A small electromagnetic brake has a fixed plate that must stand off its magnet. Three of these pieces do that, and they also guide the steel armature that slides between magnet and plate.

From the magnet's pole face, the plate's shim begins at 5.5 mm. An M3 screw runs through each piece into the magnet and clamps it with about 1.5 kN. The pieces stand on a 49 mm circle, in armature slots 5.9 mm wide. The armature moves 0.2 mm at each stroke and must never stick, yet should rattle little when the brake takes load. It passes on 0.33 N m, which may all land on one piece. The pole face beside them is magnetised whenever the brake is released. Expect dry lining dust. That makes 1,500 a year.

The magnet's pole face decides the material. A carbon steel spacer would become part of the magnet and pull the armature sideways against itself. Austenitic 303 is practically non-magnetic, turns freely, and is harder than aluminium where the armature's edge rubs.

It is a plain tube, turned and drilled from bar, parted off and faced to 5.5 mm, because the three lengths together decide whether the plate stands square. The outside is 5.5 mm, which leaves 0.2 mm a side in the slot. The bore is 3.2 mm for the M3 screw.

With 0.3 mm chamfers outside, the end face is a ring of 4.9 by 3.2 mm, or 10.8 mm². The clamp force puts 1,500 / 10.8 = 139 MPa on it, which 303 bears. The armature's push is only 0.33 / 0.0245 = 13 N. Tumbling takes off the burrs that could catch the armature.

The model, in build123d:

```python
"""Brake spacer."""

from build123d import *

REAR_BEARING = (17, 30, 7, 21.2)
REAR_BEARING_AT = 49
BRAKE_AT = REAR_BEARING_AT + REAR_BEARING[2]
BRAKE_W = 11
BRAKE_GAP = 0.2
PLATE_T = 2.6
DISC_T = 1.5
LINING_T = 0.75
SPACER_D = 5.5
SPACER_BORE = 3.2
GAP_SHIM_T = 0.3
ARMATURE_AT = BRAKE_AT + BRAKE_W + BRAKE_GAP
DISC_AT = ARMATURE_AT + PLATE_T + LINING_T
PLATE_AT = DISC_AT + DISC_T + LINING_T
SPACER_L = PLATE_AT - GAP_SHIM_T - BRAKE_AT - BRAKE_W


def C(size):
    """A chamfered corner of a section."""
    return chamfer, size


SPACER_SECTION = ([(SPACER_D, 0, C(0.3)), (SPACER_D, SPACER_L, C(0.3))], [(SPACER_BORE, 0), (SPACER_BORE, SPACER_L)])


def half_section(outside, inside):
    """The sketch that a round piece is revolved from."""
    corners = outside + inside[::-1]
    with BuildSketch(Plane.XZ) as sketch:
        Polygon(*[(d / 2, z) for d, z, *_ in corners[::-1]], align=None)
        for d, z, (finish, size) in (c for c in corners if len(c) > 2):
            finish(sketch.vertices().sort_by_distance((d / 2, z, 0))[0], size)
    return sketch.sketch


with BuildPart() as spacer:
    revolve(half_section(*SPACER_SECTION), Axis.Z)

result = spacer.part
```
